Design the housing that turns on a robot's elbow and carries its forearm. Datum: elbow axis at the robot's mid-plane; x along the level forearm, y left, z up, in mm.

- Elbow reducer at y 160: 270 spigot 40 deep, 24 M10 on 303.
- Elbow motor from the right at y 5: 114.3 pilot, four M12 on 200. Its shaft drives the reducer.
- Forearm: axis at z 225, face at x 239, 200 spigot, twelve M12 on 250, and a 10 mm dowel at (y, z) = (−32, 346).
- Three motors from behind at x 130: 110 pilots, four M8 on 145, at (y, z) = (−90, 158), (−90, 292), (48, 293). They drive gears on the forearm's axis, up to 164 across, between x 156 and 210.
- Two stop buffers, 270 out at y 148, 22° above forward, with outer faces 17° apart.
- A cable bundle enters from the front, under the forearm. Four clamps hold it and its branches, on two M6 each, and a plate for the tool's sockets hangs on the front by two M6.
- Elbow zero: with the lower arm leaning back 60°, a 10 mm pin along y at (x, z) = (185, −72) passes into it.
- Loads: 4,460 N m at the forearm, 5,520 at the elbow. Greased inside.
- 10,000 a year.

Two gear rooms on crossing axes, 225 mm apart, have to act as one stiff body. Ductile iron, sand-cast between cores, joins a bell over the elbow reducer to a gearbox for the three motors.

The tie between them is a closed box 114 mm wide with walls of 12 to 18 mm. A closed section resists the twist from the forearm's offset, which an open web would not. Two 44 mm core outlets empty it, and a 64 × 78 mm window in the front wall beside it lets the cables through.

The forearm's screws see at most 4 × 4,460 / (12 × 0.25) = 5.9 kN. Their holes are blind, with 18 mm of thread, so grease cannot leak along them. One ends close over a pinion's pocket, so its depth must be held.

The buffers sit on a cast lug that a web ties to the bell. The reducer, motor and forearm seats are machined from four sides, and each gear room has its own grease plugs.

The model, in FreeCAD:

```python
"""Elbow housing."""

import math
import FreeCAD as App
import Part
from FreeCAD import Vector

SHOULDER_X, SHOULDER_Z = 312, 670
LOWER_ARM = 1075
ELBOW_RISE = 225
LEAN = -60  # the lower arm, from upright
STOCK = 3  # on cast faces that are machined
DRAFT = 1.5
LEAD_IN = 0.8
EDGE_BREAK = 0.5  # round the machined faces that a hand meets
O_GROOVE = (3.4, 2)
PITCH = {3: 0.5, 4: 0.7, 5: 0.8, 6: 1, 8: 1.25, 10: 1.5, 12: 1.75, 16: 2, 24: 3}
GREASE_PITCH = {10: 1, 12: 1.5, 22: 1.5}  # DIN 906 plugs and DIN 71412 nipples
DOWELS = {6: 16, 8: 16, 10: 24, 12: 32, 20: 70}  # ISO 8734, by diameter: length
ZERO_PIN = 10
STOP_L = 50
STOP_T = 18
STOP_SCREWS = [(-14, 0), (14, 0)]
MAIN_MOTOR = {"pilot": 114.3, "circle": 200, "screw": 12, "tapped": 22}
WRIST_MOTOR = {"pilot": 110, "circle": 145, "screw": 8, "tapped": 13}


def spaced(count, first=0.0):
    return [first + 360 * k / count for k in range(count)]


ELBOW = {"spigot": 270, "case_screw": 10, "case_circle": 303, "case_angles": spaced(24, 7.5)}
STOP_RADIUS, STOP_Y = 270, 148
ELBOW_STOP, ELBOW_STOP_HALF = -22, 8.5  # the housing's lug with its two pads, in degrees
ELBOW_FACE, ELBOW_MOTOR_Y, ELBOW_RING = 160, 5, 172
GEARBOX_X, GEARBOX_BORE, GEARBOX_FLOOR = (130, 239), 200, 86
SADDLE_Y, SADDLE_Z, SADDLE_WALL, SADDLE_BLEND, WEB_Y, FRONT_WALL_X = (12, 126), (-108, 198), 12, 12, 108, (208, 226)
SADDLE_CORE_D, SADDLE_SIDE_CORE, SADDLE_FRONT_CORE = 44, (176, -65), (76, -44)  # the zero pin goes in through the first
HARNESS_WINDOW = (-66, -2, -12, 66)  # in the front wall: right, left, bottom, top
WRIST_MODULE, WRIST_FACE_W = 2, 14
TRAINS = {"Roll": (80, 32, 126.5, 196), "Bend": (72, 40, 53.5, 176), "Twist": (50, 33, -35, 156)}  # teeth, the motor's place round the forearm from the top, x of the gears
FOREARM_FLANGE = 140
ARM_CLAMP, BRANCH_CLAMP = (30, 50), (30, 33)  # length, distance of the screws
X, Y, Z = Vector(1, 0, 0), Vector(0, 1, 0), Vector(0, 0, 1)
AXES = {"X": X, "Y": Y, "Z": Z}
ORIGIN = App.Placement()


def seat(at, out, across=None):
    """A place whose z axis points along out."""
    across = across or (Z if abs(out.x) > 0.9 else X)
    return App.Placement(Vector(*at), App.Rotation(across, out.cross(across), out, "ZXY"))


def shift(x, y, z=0.0):
    return App.Placement(Vector(x, y, z), App.Rotation())


def turn(axis, angle):
    return App.Placement(Vector(0, 0, 0), App.Rotation(axis, angle))


def up(z):
    return shift(0, 0, z)


def flipped(z=0.0):
    return up(z) * turn(X, 180)


def placed(shape, at):
    return shape.transformed(at.toMatrix())


def polar(radius, angle):
    return radius * math.cos(math.radians(angle)), radius * math.sin(math.radians(angle))


def ring(circle, angles):
    return [polar(circle / 2, a) for a in angles]


def oblong(a0, a1, b0, b1, *radius):
    return [(a0, b0, *radius), (a1, b0, *radius), (a1, b1, *radius), (a0, b1, *radius)]


def centred(width, height, *radius, at=(0, 0)):
    return oblong(at[0] - width / 2, at[0] + width / 2, at[1] - height / 2, at[1] + height / 2, *radius)


def neighbours(points):
    """Each corner with the one before and the one after it."""
    flat = [Vector(p[0], p[1], 0) for p in points]
    return zip(flat[-1:] + flat[:-1], flat, flat[1:] + flat[:1])


def outline(points, axis, level):
    """A wire across the axis through points (a, b) or (a, b, corner radius)."""

    def lifted(p):
        return {"X": Vector(level, p.x, p.y), "Y": Vector(p.x, level, p.y), "Z": Vector(p.x, p.y, level)}[axis]

    corners = []
    for point, (before, corner, after) in zip(points, neighbours(points)):
        if len(point) == 2:
            corners.append([lifted(corner)])
            continue
        radius = point[2]
        back, on = (before - corner).normalize(), (after - corner).normalize()
        half = back.getAngle(on) / 2
        reach = radius / math.tan(half)
        middle = (back + on).normalize() * (radius / math.sin(half) - radius)
        corners.append([lifted(corner + back * reach), lifted(corner + middle), lifted(corner + on * reach)])
    edges = []
    for corner, after in zip(corners, corners[1:] + corners[:1]):
        if len(corner) == 3:
            edges.append(Part.Arc(*corner).toShape())
        edges.append(Part.LineSegment(corner[-1], after[0]).toShape())
    return Part.Wire(edges)


def inset(points, by):
    """An anticlockwise outline moved inward; its rounded corners keep their centres."""
    moved = []
    for point, (before, corner, after) in zip(points, neighbours(points)):
        come, go = (corner - before).normalize(), (after - corner).normalize()
        n1, n2 = Z.cross(come), Z.cross(go)
        p = corner + (n1 + n2) * (by / (1 + n1.dot(n2)))
        less = by if come.cross(go).z > 0 else -by
        moved.append((p.x, p.y, *[radius - less for radius in point[2:]]))
    return moved


def spun(points, at=ORIGIN):
    """A body of revolution through points (r, z) about the z axis of at."""
    face = Part.Face(outline(points, "Y", 0))
    return placed(face.revolve(Vector(0, 0, 0), Z, 360), at)


def rod(d, z0, z1, at=ORIGIN):
    return placed(Part.makeCylinder(d / 2, abs(z1 - z0), Vector(0, 0, min(z0, z1))), at)


def slab(axis, points, start, end, draft=0.0, edge=0.0, both=False):
    """An outline across the axis, drawn in the other two coordinates at start and extruded to end; its far edge, or both, rounded."""
    base = outline(points, axis, start)
    if draft:
        lean = abs(end - start) * math.tan(math.radians(draft))
        body = Part.makeLoft([base, outline(inset(points, lean), axis, end)], True, True)
    else:
        body = Part.Face(base).extrude(AXES[axis] * (end - start))
    if edge:
        levels = (start, end) if both else (end,)
        edges = [e for e in body.Edges if any(abs(e.CenterOfMass.dot(AXES[axis]) - level) < 0.001 for level in levels)]
        body = body.makeFillet(edge, edges)
    return body


def boss(d, height, at, edge=3):
    """A round cast boss whose top lies on z = 0 of at."""
    return spun([(0, 0), (d / 2, 0, edge), (d / 2 + height * 0.05, -height), (0, -height)], at)


def join(body, *shapes):
    return body.fuse(list(shapes)).removeSplitter()


def blend(body, shape, radius):
    """Adds the shape to the body, with a fillet where they meet."""
    joined = join(body, shape)
    old = Part.Compound(body.Edges + shape.Edges)
    new = []
    for e in joined.Edges:
        middle = Part.Vertex(e.valueAt((e.FirstParameter + e.LastParameter) / 2))
        if old.distToShape(middle)[0] > 0.001:
            new.append(e)
    return joined.makeFillet(radius, new)


def faced(at, d):
    return rod(d, 0, STOCK + 1, at)


def pilot(at, d, top, floor):
    """A bore with a lead-in at its mouth."""
    return spun([(0, floor), (d / 2, floor), (d / 2, top - LEAD_IN), (d / 2 + LEAD_IN, top), (0, top)], at)


def rim(piece, at):
    """The outline of the face that lies round the origin of at."""
    out = at.Rotation.multVec(Z)
    for face in piece.Faces:
        if not isinstance(face.Surface, Part.Plane) or abs(face.Surface.Axis.dot(out)) < 0.9999:
            continue
        if abs((face.CenterOfMass - at.Base).dot(out)) < 0.01:
            wire = face.OuterWire
            if Part.Face(wire).distToShape(Part.Vertex(at.Base))[0] < 0.02:
                return wire


def break_edges(part, *places):
    for at in places:
        edges = rim(part, at).Edges
        if len(edges) > 1:
            part = part.makeChamfer(EDGE_BREAK, edges)
        else:
            r = edges[0].Curve.Radius
            part = part.cut(spun([(r - EDGE_BREAK - 0.2, 0.2), (r + 0.2, -EDGE_BREAK - 0.2), (r + 0.2, 0.2)], at))
    return part


def stop_seat(angle, sense):
    """Under a buffer pad whose face lies at that angle about the joint's axis, and looks that way round it."""
    return turn(Z, angle) * seat((STOP_RADIUS, -sense * STOP_T, STOP_Y), Y * sense)


def drills(at, points, d, depth, kind="tapped", fine=None):
    """The tools for threads, reamed seats or plain holes."""
    drill, bottom = d, depth
    if kind == "tapped":
        pitch = fine or PITCH[d]
        drill, bottom = round(d - pitch + 0.01, 1), depth + 2 * pitch
    elif kind == "reamed":
        drill = d - 0.2
    step = [(drill / 2, -depth), (drill / 2, -bottom)] if bottom > depth else [(drill / 2, -bottom)] * (drill < d)
    tool = spun([(0, 0.5), (d / 2, 0.5), (d / 2, -depth), *step, (0, -bottom - 0.3 * drill)])
    return [placed(tool, at * shift(*p)) for p in points]


ARM = seat((SHOULDER_X, 0, SHOULDER_Z), Y, Z) * turn(Z, LEAN)
HOUSING = App.Placement((ARM * shift(LOWER_ARM, 0, 0)).Base, App.Rotation())
ROLL_AXIS = seat((0, 0, ELBOW_RISE), X)  # in the elbow housing
ALONG_Y = seat((0, 0, 0), Y)


def clamp_holes(at, clamp):
    """Under a harness clamp; the cable runs along x of at."""
    return at, [(0, -clamp[1] / 2), (0, clamp[1] / 2)], 6, 13


def motor_holes(at, motor):
    return at, ring(motor["circle"], spaced(4, 45)), motor["screw"], motor["tapped"]


def grease_ports(at, points, d, depth):
    return at, points, d, depth, "tapped", GREASE_PITCH[d]


ARM_ZERO = (LOWER_ARM - 196, 30)  # in the lower arm


def motor_offset(wheel, pinion, angle, start):
    return polar(WRIST_MODULE * (wheel + pinion) / 2, angle)


ELBOW_AT = ALONG_Y * up(ELBOW_FACE)
ELBOW_MOTOR_AT = ALONG_Y * flipped(ELBOW_MOTOR_Y)
GEARBOX_AT = ROLL_AXIS * up(GEARBOX_X[1])
WRIST_MOTORS_AT = {name: ROLL_AXIS * shift(*motor_offset(*train)) * flipped(GEARBOX_X[0]) for name, train in TRAINS.items()}
FOREARM_SCREWS = ring(250, spaced(12))
ELBOW_CLAMP_AT = seat((268, 46, 52), X, -Y) * turn(Z, 28) * turn(Y, 25)
GEARBOX_CLAMP_AT, TWIST_CLAMP_AT = seat((168, -112, 68), -Z, -Y), seat((142, SADDLE_Y[0] - 3, 40), -Y, Vector(-0.8, 0, 0.6))
BRANCH_CLAMP_AT = seat((162, -172, 128), -Y, Z)
TOOL_PLATE_AT = seat((226, -100, 10), X, Y)
ELBOW_BOSS_ANGLES = (100, 130, 165, 195, 230)
ELBOW_BOSSES = ring(290, ELBOW_BOSS_ANGLES)
ELBOW_STOPS_AT = [ALONG_Y * stop_seat(ELBOW_STOP + sense * ELBOW_STOP_HALF, sense) for sense in (1, -1)]
ELBOW_PORTS_AT = {"inlet": seat((-36, 46, -92), -Z), "vent": seat((-36, 46, 92), Z)}  # into the reducer's gear room
ELBOW_FACES = [
    (ELBOW_AT, 2 * ELBOW_RING + 6),
    (ELBOW_MOTOR_AT, 244),
    (GEARBOX_AT, 2 * FOREARM_FLANGE + 6),
    *[(at, 176) for at in WRIST_MOTORS_AT.values()],
]
ELBOW_PILOTS = [
    (ELBOW_AT, ELBOW["spigot"], 0, -42),
    (ELBOW_MOTOR_AT, MAIN_MOTOR["pilot"], 0, -8),
    (GEARBOX_AT, GEARBOX_BORE, -O_GROOVE[1], -10),
    *[(at, WRIST_MOTOR["pilot"], 0, -7) for at in WRIST_MOTORS_AT.values()],
]
ELBOW_RIMS = [ELBOW_AT, ELBOW_MOTOR_AT, *WRIST_MOTORS_AT.values()]
ELBOW_HOLES = {  # place, points, diameter, depth, kind, fine pitch
    "web tooling": (ALONG_Y * up(SADDLE_Y[1]), [(186, 20), (176, 58)], 8.5, SADDLE_Y[1] - SADDLE_Y[0] + 2, "plain"),
    "wall tooling": (seat((226, 0, 0), X, Y), [(-80, -70), (-15, -70), (-80, -35), (-15, -35), (-82, 10), (-82, 60)], 8, 24, "plain"),
    "reducer": (ELBOW_AT, ring(ELBOW["case_circle"], ELBOW["case_angles"]), ELBOW["case_screw"], 23),
    "elbow motor": motor_holes(ELBOW_MOTOR_AT, MAIN_MOTOR),
    "forearm": (GEARBOX_AT, FOREARM_SCREWS, 12, 18),  # blind, also over the roll pinion's pocket
    **{name: motor_holes(at, WRIST_MOTOR) for name, at in WRIST_MOTORS_AT.items()},
    "bosses": (ALONG_Y * flipped(80), [(x, -y) for x, y in ELBOW_BOSSES], 10, 18),
    "side pad": (seat((186, -172, ELBOW_RISE), -Y), centred(46, 62), 8, 10),
    "grease": grease_ports(seat((186, -167, ELBOW_RISE), -Y), [(0, 68), (0, -68)], 12, 27),
    **{f"reducer grease {way}": grease_ports(at, [(0, 0)], 12, 36) for way, at in ELBOW_PORTS_AT.items()},
    "clamp": clamp_holes(ELBOW_CLAMP_AT, ARM_CLAMP),
    **{f"stop {k}": (at, STOP_SCREWS, 6, 13) for k, at in enumerate(ELBOW_STOPS_AT, 1)},
    "dowel": (GEARBOX_AT, ring(250, [15]), 10, DOWELS[10] / 2 + 1, "reamed"),
    "zero": (HOUSING.inverse() * ARM * shift(*ARM_ZERO, 126), [(0, 0)], ZERO_PIN, 30, "reamed"),
    "gearbox clamp": clamp_holes(GEARBOX_CLAMP_AT, ARM_CLAMP),
    "twist clamp": clamp_holes(TWIST_CLAMP_AT, BRANCH_CLAMP),
    "branch clamp": clamp_holes(BRANCH_CLAMP_AT, BRANCH_CLAMP),
    "tool plate": (TOOL_PLATE_AT, [(16, -25), (16, 25)], 6, 11),
}


def gearbox_taper(wall):
    """The gearbox's corners lean in toward the forearm."""
    return spun([(0, 100), (216, 100), (216, 172 - wall, 40), (152, 230 - wall), (0, 230 - wall)], ROLL_AXIS * turn(Z, -120))


def saddle_blend():
    """Where the saddle's side meets the gearbox's back and floor."""
    right, top, rear, r = SADDLE_Y[0], SADDLE_Z[1], GEARBOX_X[0] + 6, SADDLE_BLEND
    collar = slab("Y", oblong(rear - 2 * r, FRONT_WALL_X[1] - 4, GEARBOX_FLOOR - 2 * r, top + 3 * r), right + 1, right + 8)
    collar = blend(collar, slab("Y", oblong(rear - 1, FRONT_WALL_X[0] - 4, GEARBOX_FLOOR - 1, top + r, 8), right + 4, right - 2 * r), r)
    return collar.cut(Part.makeBox(200, 100, 100, Vector(100, -50, top - 7)))


def elbow_saddle():
    """Its roof runs out in a blend on the gearbox, and its side in one on the front wall."""
    (right, left), (bottom, top), (back, front), rear, r = SADDLE_Y, SADDLE_Z, FRONT_WALL_X, GEARBOX_X[0] + 5, SADDLE_BLEND
    saddle = slab("Y", [(-10, -84), (60, bottom, 60), (front, bottom, 10), (front, top + 24), (rear, top + 24), (rear, top, r), (104, top, 30), (-24, 78)], left, right, edge=6, both=True)
    wall = slab("Z", [(back - 24, right + 4), (back - 24, right + 2), (back, right + 2, r), (back, -100, 4), (front, -100, 4), (front, right + 10)], bottom + 10, 130)
    return join(saddle, wall)


def saddle_room():
    """Between the saddle's walls, the bell and the gearbox, with the core's two outlets."""
    right, bottom, top, back, floor = SADDLE_Y[0] + SADDLE_WALL, SADDLE_Z[0] + SADDLE_WALL, SADDLE_Z[1] - SADDLE_WALL - 2, FRONT_WALL_X[0], GEARBOX_FLOOR - 2
    room = slab("Y", [(96, bottom, 12), (back, bottom, 12), (back, floor, 12), (134, floor, 6), (134, top, 12), (108, top, 14), (14, 96, 10), (96, 96, 30)], right, WEB_Y, edge=8, both=True)
    room = join(room, slab("X", [(right + 3, 50, 10), (WEB_Y - 1, 50, 10), (WEB_Y - 1, 172, 12), (right + 3, 88, 12)], 116, back - 1, edge=8))
    room = room.cut(spun([(0, 72), (124, 72, 10), (146, 87, 16), (153, 120), (0, 120)], ALONG_Y * turn(Z, 180)))
    return join(
        room,
        rod(SADDLE_CORE_D, 0, 50, seat((SADDLE_SIDE_CORE[0], 0, SADDLE_SIDE_CORE[1]), Y)),
        rod(SADDLE_CORE_D, back - 20, back + 40, seat((0, *SADDLE_FRONT_CORE), X)),
    )


def elbow_casting():
    rear, front = GEARBOX_X
    # The bell over the reducer, and the elbow motor's boss
    housing = spun([(0, ELBOW_FACE + STOCK), (ELBOW_RING, ELBOW_FACE + STOCK), (ELBOW_RING - 1, 126, 8), (152, 124, 6), (144, 88, 16), (122, 74, 10), (0, 74)], ALONG_Y)
    housing = blend(housing, slab("Y", centred(184, 184, 26), 85, ELBOW_MOTOR_Y - STOCK, DRAFT), 5)
    housing = join(housing, *[boss(28, 50, ALONG_Y * shift(x, y) * flipped(80), 4) for x, y in ELBOW_BOSSES])
    rib = slab("Y", [(140, 92), (158, 92, 6), (168, 130), (140, 130)], -6, 6, edge=2, both=True)
    housing = join(housing, *[placed(rib, ALONG_Y * turn(Z, a)) for a in ELBOW_BOSS_ANGLES])
    housing = join(housing, slab("X", centred(38, 30, 6, at=(112, 0)), -140, -ELBOW_RING + 4, 4, 3))
    housing = join(housing, slab("X", centred(50, 26, 12, at=(45, 0)), -85, -98, 5, 3))
    # The wrist motors' gearbox
    gearbox = slab("X", [(-164, GEARBOX_FLOOR, 24), (20, GEARBOX_FLOOR, 60), (120, 190, 60), (120, 364, 24), (-164, 364, 24)], rear + 6, 222, edge=12)
    housing = join(housing, gearbox.common(gearbox_taper(0)))
    housing = join(housing, *[placed(slab("Z", centred(132, 132, 14), -11, STOCK), at) for at in WRIST_MOTORS_AT.values()])
    housing = join(housing, spun([(0, 180), (118, 180), (FOREARM_FLANGE, 205, 10), (FOREARM_FLANGE, front + STOCK), (0, front + STOCK)], ROLL_AXIS))
    housing = join(housing, *[slab("Y", centred(20, 86, 9, at=(x, ELBOW_RISE)), -155, -172, 3, 2) for x in (163, 209)])
    grease_at, grease_points = ELBOW_HOLES["grease"][:2]
    housing = join(housing, *[boss(24, 8, grease_at * shift(*p), 1.5) for p in grease_points])
    # The saddle, and the web that ties it to the bell's rim and carries the stop
    housing = join(housing, elbow_saddle())
    housing = join(housing, saddle_blend())
    housing = join(housing, slab("Y", [(40, -160), (222, -105, 25), (222, 25, 40), (292, 82, 14), (284, 122, 14), (224, 122), (215, 190), (110, 190), (20, 160)], SADDLE_Y[1], 98, DRAFT, 4))
    corners = [(at * shift(side * (STOP_L / 2 + 1), 0)).Base for at, way in zip(ELBOW_STOPS_AT, (1, -1)) for side in (-way, way)]
    housing = join(housing, slab("Y", [(p.x, p.z, 3) for p in corners], 118, ELBOW_FACE))
    # Pads for the harness clamps
    for at, (length, screws), deep in ((ELBOW_CLAMP_AT, ARM_CLAMP, 66), (GEARBOX_CLAMP_AT, ARM_CLAMP, 24), (TWIST_CLAMP_AT, BRANCH_CLAMP, 22), (BRANCH_CLAMP_AT, BRANCH_CLAMP, 16)):
        housing = join(housing, placed(slab("Z", centred(length - 4, screws + 15, 6), 0, -deep), at))
    # Cored: the saddle, the harness's window and the gear rooms
    housing = housing.cut([saddle_room(), slab("X", oblong(*HARNESS_WINDOW, 18), 196, 230)])
    housing = housing.cut(spun([(0, 170), (132, 170), (131, 96, 4), (80, 88, 10), (70, 35, 15), (53, 24), (53, -10), (0, -10)], ALONG_Y))
    housing = housing.cut(rod(GEARBOX_BORE - 2 * STOCK, rear + 21, 250, ROLL_AXIS))
    gear_room = slab("X", [(-146, 104, 40), (10, 104, 50), (102, 198, 50), (102, 346, 40), (-146, 346, 40)], rear + 27, 204, edge=8, both=True)
    housing = housing.cut(gear_room.common(gearbox_taper(14)))
    housing = housing.cut([rod(100, -35, 10, at) for at in WRIST_MOTORS_AT.values()])
    housing = housing.cut(rod(74, -20, rear - TRAINS["Roll"][3] - WRIST_FACE_W - 2, WRIST_MOTORS_AT["Roll"]))
    return housing.removeSplitter()


housing = elbow_casting()
# For an O-ring round the forearm's spigot, at the mouth of its bore
ring_recess = rod(GEARBOX_BORE + 2 * O_GROOVE[0], 0, -O_GROOVE[1], GEARBOX_AT)
housing = housing.cut([faced(*face) for face in ELBOW_FACES] + [ring_recess])
housing = housing.cut([pilot(*bore) for bore in ELBOW_PILOTS]).removeSplitter()
housing = break_edges(housing, *ELBOW_RIMS)
housing = housing.cut([tool for holes in ELBOW_HOLES.values() for tool in drills(*holes)])

result = housing.removeSplitter()
Part.show(result)
```
